An air piston under a laboratory table is stopped at the top of its stroke by a flat steel key, which catches under the lip of a round opening. The key enters through that opening at a slant. This part goes in afterwards, keeps the key from slipping out again, and supports the diaphragm.

- It stands on the key, which is 66 mm long and has a central bore of 22.5 mm for a 22 mm steel shank.
- The piston's 29.9 mm spigot lands on it 20.6 mm above the key. Round the spigot it backs the diaphragm's rubber edge, under a piston foot of 46.8 mm.
- Opening: 55 mm, with 0.5 mm chamfers.
- At mid-stroke the piston rocks 6.5° each way about a point 20.8 mm above the lip's underside, without touching.
- An O-ring, 22 × 1.5 mm, seals it to the shank at the key's end against 5.5 bar.
- The stack is clamped with more than 1,320 N.
- Yearly need: 1,200.

The outside diameter has to satisfy two opposite demands. At 49 mm it leaves 3 mm all round in the opening. Rocking uses 20.8 · tan 6.5° = 2.4 mm of that, so the piston stays free. On the shank this part has 0.1 mm of play each way, and the key 0.25 mm. If the stack is pushed fully aside and all the play adds up, the key's far end still reaches 33 − 3 − 0.1 − 0.25 − 28 = 1.65 mm past the opening's chamfer, so it can't slip out.

The height of 20.6 mm fills the space between key and spigot. The spigot meets metal, and the rubber round it is not crushed. The outer edges have a 1 mm radius, because the upper one touches the diaphragm.

At the key's end a counterbore of 24.4 mm, 2 mm deep, holds the O-ring. The 1.2 mm gap to the shank squeezes its 1.5 mm cord by 20%, and a 0.3 mm chamfer leads it in.

At 1,320 N the spigot presses with about 4 MPa, so turned aluminium is ample.

The part in build123d (millimetres):

```python
"""Spacer ring."""

from build123d import *

PLATE_T = 6
SEAT_PLATE_T = 13
STROKE = 19
SOFT_EDGE = 1
RIM_GAP = 1.4
CLAMP_Z = -10
STACK_BORE = 22.2
SPACER_D = 49
WELL_THREAD = 22
RELIEF_W = 2
GLAND = 1.2
LEAD_IN = 0.3
KEY_Z = -SEAT_PLATE_T - STROKE - PLATE_T  # the key's underside; it and CLAMP_Z count from the top of the plate round the opening, with the piston down
SPACER_H = CLAMP_Z - RIM_GAP - KEY_Z - PLATE_T
SPACER_GLAND = WELL_THREAD + 2 * GLAND
UP = (Align.CENTER, Align.CENTER, Align.MIN)


def rims(part, d, *heights):
    """The circular edges of diameter d at these heights."""
    return [e for e in part.edges().filter_by(GeomType.CIRCLE)
            if abs(2 * e.radius - d) < 0.01 and any(abs(e.arc_center.Z - z) < 0.01 for z in heights)]


with BuildPart() as ring:  # fills the seat's opening, so the key can't slip out
    Cylinder(SPACER_D / 2, SPACER_H, align=UP)
    fillet(rims(ring, SPACER_D, 0, SPACER_H), SOFT_EDGE)
    Hole(STACK_BORE / 2)
    Cylinder(SPACER_GLAND / 2, RELIEF_W, align=UP, mode=Mode.SUBTRACT)
    chamfer(rims(ring, SPACER_GLAND, 0), LEAD_IN)

result = ring.part
```
